On the front of a vacuum oven, a dark field sets the hand controls off from the light cabinet. This part is that field; it lies on the steel panel, under the controls' own rims.

Seen from the front, from the lower valve's axis:

- Valves: noses of 22 diameter at the datum and 81 above. Ring nuts of 38 clamp over the field; the knobs are 48 across.
- Thermostat: a 6 mm shaft 16 left and 73 below, with M4 screws 14 to either side of it and a knob of 39.
- Twin switch: 33 right, 70.5 below. The panel's cut-out is 26 × 22, the switch's rim 29.8 × 25.8. Its catches grip 2.5 in all, of which the panel takes 2.
- Free area: up to 150 above, 103 below, 68 left, 73 right.
- Surroundings: indoors, up to 65 °C.
- 600 pieces a year.

The switch leaves exactly 0.5 mm for this part, so it is a film: black polycarbonate, which stays firm at 65 °C. A steel-rule die cuts outline and openings in one stroke, so their positions can't drift apart, and such a die is cheap enough for 600 a year.

The field is 118 × 217 with corners of radius 3. It reaches 10 mm above the upper valve's knob and 9.5 below the thermostat's, so these four controls stand inside it.

Each opening is a little larger than what passes through, yet hidden by the rim above it. The valve holes are 23 for noses of 22, under 38 mm nuts. The switch's opening is 28 × 23: that keeps the film 1 mm and 0.5 mm back from the panel's cut-out if it is laid slightly askew, while the switch's rim still covers it by 0.9 and 1.4. The thermostat gets a 10 mm hole for its shaft and two of 4.5 for its screws.

The part in CadQuery (millimetres):

```python
"""Fascia.

The origin is the middle of the field's back, 6.5 above the lower valve's axis; seen from the front, x runs right and y up.
PANEL_X, FASCIA_Z, VALVE_ZS, DIAL_AT and ROCKER_AT are places on the oven: x runs left from its right side, z up from the floor.
"""

import cadquery as cq

BOTH = (-1, 1)
CLEAR = {3: 3.4, 4: 4.5, 5: 5.5, 6: 6.6, 8: 9}
PANEL_X = 751
FASCIA_W, FASCIA_H, FASCIA_T, FASCIA_Z = 118, 217, 0.5, 402.5
VALVE_ZS = (477, 396)  # vacuum, vent
DIAL_AT, DIAL_SCREW_SPAN = (767, 323), 28
ROCKER_AT = (718, 325.5)
ROCKER_CUT = (26, 22)
VALVE_NOSE = 22

dial = (PANEL_X - DIAL_AT[0], DIAL_AT[1] - FASCIA_Z)
rocker = (PANEL_X - ROCKER_AT[0], ROCKER_AT[1] - FASCIA_Z)

fascia = (
    cq.Workplane("XY")
    .rect(FASCIA_W, FASCIA_H)
    .extrude(FASCIA_T)
    .edges("|Z")
    .fillet(3)
)

cuts = (
    cq.Workplane("XY")
    .pushPoints([(0, z - FASCIA_Z) for z in VALVE_ZS])
    .circle((VALVE_NOSE + 1) / 2)
    .pushPoints([dial])
    .circle(10 / 2)
    .pushPoints([(dial[0] + s * DIAL_SCREW_SPAN / 2, dial[1]) for s in BOTH])
    .circle(CLEAR[4] / 2)
    .pushPoints([rocker])
    .rect(ROCKER_CUT[0] + 2, ROCKER_CUT[1] + 1)
    .extrude(FASCIA_T)
)

result = fascia.cut(cuts)
```
